- Main lever of a tractor's front linkage: a cylinder swings it through 69°, and a hitch hook is welded to its end.
- Datum: pivot axis, and the arm's inner face.
- Pivot: a hub of 80 mm outside diameter, fixed in the arm.
- Cylinder pin: 25 mm, 135 mm from the pivot; its other end sits in a second plate on the same hub.
- Hook: butt-welded 580 mm out. Its tail is 34 mm thick and 115 mm high, with its middle 192 mm outward from the datum face.
- A frame plate stands 40 mm outward from the datum face; stay inside it for the first 200 mm.
- Worst load: 14 kN down at the hook's ball, 715 mm out.
- Soil, water and knocks.
- Ten a year.

The hook sits far outside the pivot, so the arm must step outward by 177 mm. Welding it from three plates would put seams where it bends most. Instead it is one strip of 30 mm S355, plasma-cut and bent twice by 45° at 90 mm inside radius, three times the thickness. The first bend starts about 180 mm out, which keeps the arm clear of the frame plate.

The height of 115 mm matches the hook's tail. At the cylinder pin, 14,000 N × 580 mm over 65,400 mm³ gives 124 MPa. The sideways step adds about 86 MPa of torsion, some 195 MPa together against a yield of 345.

The hub's hole is milled to 80.4 mm, and 17 mm of plate remains above and below it. The pin hole is reamed after welding, so that it lines up with its partner.

The part in build123d (millimetres):

```python
"""Lift arm."""

from functools import cache
from math import radians, tan
from build123d import *

ARM_LENGTH = 715
CRANK = 135
ARM_T = 30
RAM_Y, RAM_GAP = 226, 38  # middle of the cylinders; room for the rod eye
HUB_D = 80
WELD_PLAY = 0.4  # of a boss in the plate or tube that it is welded into
ARM_H, ARM_BEND_AT, ARM_BEND, ARM_BEND_R = 115, 225, 45, 3 * ARM_T
ARM_Y = RAM_Y + (RAM_GAP + ARM_T) / 2
RAM_PIN_D = 25
HITCH_SPAN = 826
BALL_W = 45
BALL_PLAY = 1.5
HOOK_TAIL = 135
HITCH_Y = (HITCH_SPAN + BALL_W) / 2 + BALL_PLAY  # the hooks can't swing, so each ball stands beside the shoulder of a category 2 implement


def outline(corners, plane=Plane.XY):
    """A sketch through corners (x, y), rounded where a radius follows: (x, y, r)."""
    with BuildSketch() as sketch:
        Polygon(*[c[:2] for c in corners], align=None)
        for x, y, radius in (c for c in corners if len(c) == 3):
            fillet(sketch.vertices().sort_by_distance((x, y, 0))[0], radius)
    return plane * sketch.sketch


ARM_OFFSET, ARM_END = HITCH_Y - ARM_Y, ARM_LENGTH - HOOK_TAIL
ARM_BEND_TO = ARM_BEND_AT + ARM_OFFSET / tan(radians(ARM_BEND))


@cache
def make_lift_arm():
    t, r, lead = ARM_T, ARM_BEND_R, ARM_T / 2 * tan(radians(ARM_BEND / 2))
    plan = [(-ARM_H, 0), (ARM_BEND_AT + lead, 0, r + t), (ARM_BEND_TO + lead, ARM_OFFSET, r), (ARM_END, ARM_OFFSET),
            (ARM_END, ARM_OFFSET + t), (ARM_BEND_TO - lead, ARM_OFFSET + t, r + t), (ARM_BEND_AT - lead, t, r), (-ARM_H, t)]
    with BuildPart() as arm:
        extrude(outline(plan, Plane.XZ), ARM_H, both=True)
        with BuildSketch():
            with Locations((ARM_LENGTH / 2, 0)):
                SlotCenterToCenter(ARM_LENGTH, ARM_H)
        extrude(amount=ARM_OFFSET + 2 * t, both=True, mode=Mode.INTERSECT)
        for x, d in ((0, HUB_D + WELD_PLAY), (CRANK, RAM_PIN_D)):
            with Locations((x, 0)):
                Hole(d / 2)
    return arm.part


result = make_lift_arm()
```
